Two of these walls, 40,000 a year, hold a glueless toy torso together and anchor the rubber bands that drive it. From the wall's middle, 3 mm plates lie above and below with inner faces at ±27 mm and slots for posts from 3 to 13.5 mm either side, and 3 mm plates lie before and, in the kit's rover form, behind, with inner faces at ±20.9 mm, a central slot for a 20 mm tab and slots for posts from 15 to 21 mm up and down; one central slot is bridged from 0.4 mm below to 3.9 mm above the middle, to admit only the correct edge. Small bands 2.3 mm wide must clamp the plates, and two drive bands, each two strands of 1.5 × 1 mm side by side (1.6 × 1.1 mm when slack), pass 12 mm above and below the middle and 18 mm out, where one end of a band may have to be held against 19 N.

The wall is a 41.8 × 54 mm rectangle of 3 mm MDF, laser-cut with all its joints in the outline. Eight posts stand 5.5 mm out beyond their plates. Each has a seat 1 mm deep and 2.5 mm wide on its outer side, so a band round a pair clamps the plate without glue. The plain tabs end flush, and one is parted by 4.5 mm to clear the bridge.

On one upright edge, two notches 3.4 mm wide guide the drive bands at 18 mm. On the other, each seat is a hook with a finger 2.6 mm wide. The pull acts about 1.7 mm from its root, so the stress is 6 × 19 × 1.7 / (3 × 2.6²) = 10 MPa, under half of what MDF bears. A band that only passes a hook turns a corner over its back and, if friction takes nothing off, pulls the finger as hard sideways too. That adds 6 × 19 × 1.7 / (2.6 × 3²) = 8 MPa, 18 MPa in all. Thin MDF bears at least 23 MPa, so this hook holds, but with little to spare. A 0.7 mm barb narrows the pocket to 1 mm, so a slack band stays on. Each drive band ends in a different wall and at a different height. With a hook at both heights, one design serves both walls.

CAD program (FreeCAD, mm):

```python
"""Side wall. x runs from the main shaft toward the parted tab, y up from the middle."""

import FreeCAD as App
import Part
from FreeCAD import Vector
from math import sqrt

THIN = 3
LEAD_IN = 1.5                   # radius at the end of a post or shaft
BAND_W = 2.3
NOTCH = 1                       # depth of a seat for a band or ring
SEAT_W = BAND_W + 0.2
MODULE = 2.25
GEAR_TEETH, PINION_TEETH = 36, 12
CENTRES = MODULE * (GEAR_TEETH + PINION_TEETH) / 2
LEG_X = 50                      # legs and shoulders, each side of the middle
SHAFT_Y = sqrt(CENTRES**2 - LEG_X**2)   # main shaft, behind the legs
WALL_HALF = 27                  # half the room between hip plate and shoulder plate
FRONT_Y = -0.5                  # back of the chest plate
WALL_END = SHAFT_Y - FRONT_Y    # both ends of a side wall, from the main shaft
TAB = 20                        # width of a plain tab
POST_OUT = 5.5                  # a banded post stands this far out of its plate
POST_IN, WALL_POST = 15, 21     # edges of the front and rear posts, from a wall's middle
END_POST_IN, END_POST = 3, 13.5     # edges of the end posts, from the main shaft
TAB_GAP = (-0.5, 4)             # gap in one tab of a wall: at the front on the right, at the back on the left
DRIVE_Z = 12                    # the bands, above and below the middle
DRIVE_SEAT, DRIVE_SEAT_W = 18, 3.4      # floor of their seats in the walls, from the main shaft, and their width
HOOK_W, HOOK_POCKET = 2.6, 1.7  # finger of a hook, and the slot behind it
HOOK_BARB, HOOK_TIP = 0.7, 1.5  # its barb leaves less than a slack band's thickness


def outline(*corners):
    """A face through these corners, all of them square; a third number rounds a corner."""
    points = [Vector(c[0], c[1], 0) for c in corners]
    edges, ends = [], []
    for i, corner in enumerate(points):
        start = end = corner
        if len(corners[i]) == 3:
            radius = corners[i][2]
            back = (points[i - 1] - corner).normalize() * radius
            ahead = (points[(i + 1) % len(points)] - corner).normalize() * radius
            start, end = corner + back, corner + ahead
            middle = corner + (back + ahead) * (1 - sqrt(0.5))
            edges.append(Part.Arc(start, middle, end).toShape())
        ends.append((start, end))
    for i in range(len(ends)):
        edges.append(Part.LineSegment(ends[i - 1][1], ends[i][0]).toShape())
    return Part.Face(Part.Wire(Part.sortEdges(edges)[0]))


def turned(corners):
    """The same corners with x and y exchanged."""
    return [(c[1], c[0], *c[2:]) for c in corners]


def tab(left, right, root, way):
    """A tab that ends flush with its plate; it points along way * y."""
    return [(left, root), (right, root), (right, root + way * THIN, 0.5), (left, root + way * THIN, 0.5)]


def post(inner, outer, root, way):
    """A post that goes through a plate, with a seat for a band on its outer side; it points along way * y."""
    seat = outer - NOTCH if outer > inner else outer + NOTCH
    face, lip, end = (root + way * (THIN + h) for h in (0, SEAT_W, POST_OUT))
    return [(inner, root), (outer, root), (outer, face), (seat, face), (seat, lip), (outer, lip), (outer, end, LEAD_IN), (inner, end, LEAD_IN)]


def hook_slot(edge, beyond, seat, way):
    """The slot that leaves a barbed hook for a drive band at y = way * seat; the hook's back lies at x = edge."""
    inner, floor = edge - HOOK_W, edge - HOOK_W - HOOK_POCKET
    root, barb = seat + DRIVE_SEAT_W / 2, seat - DRIVE_SEAT_W / 2
    end, mouth = barb - HOOK_TIP, barb - HOOK_TIP - HOOK_POCKET
    slot = [(floor, root), (inner, root), (inner, barb), (inner - HOOK_BARB, barb), (inner - HOOK_BARB, end, 1), (edge, end, 1), (edge, root),
            (beyond, root), (beyond, mouth), (floor, mouth, 1.5)]
    return outline(*[(x, way * y, *radius) for x, y, *radius in slot])


up = Vector(0, 0, THIN)
wall = Part.makeBox(2 * WALL_END, 2 * WALL_HALF, THIN, Vector(-WALL_END, -WALL_HALF, 0))
added = [
    outline(*turned(tab(-TAB / 2, TAB / 2, -WALL_END, -1))),
    outline(*turned(tab(-TAB / 2, TAB_GAP[0], WALL_END, 1))),
    outline(*turned(tab(TAB_GAP[1], TAB / 2, WALL_END, 1))),
]
slots = []
for s in (-1, 1):
    for way in (-1, 1):
        added.append(outline(*turned(post(s * POST_IN, s * WALL_POST, way * WALL_END, way))))
        added.append(outline(*post(way * END_POST_IN, way * END_POST, s * WALL_HALF, s)))
    slots.append(Part.makeBox(2 * (WALL_END - DRIVE_SEAT), DRIVE_SEAT_W, THIN,
                              Vector(DRIVE_SEAT - 2 * WALL_END, s * DRIVE_Z - DRIVE_SEAT_W / 2, 0)))
    slots.append(hook_slot(DRIVE_SEAT, WALL_END, DRIVE_Z, s).extrude(up))

wall = wall.multiFuse([face.extrude(up) for face in added]).removeSplitter()
for slot in slots:
    wall = wall.cut(slot)

result = wall.removeSplitter()
Part.show(result)
```
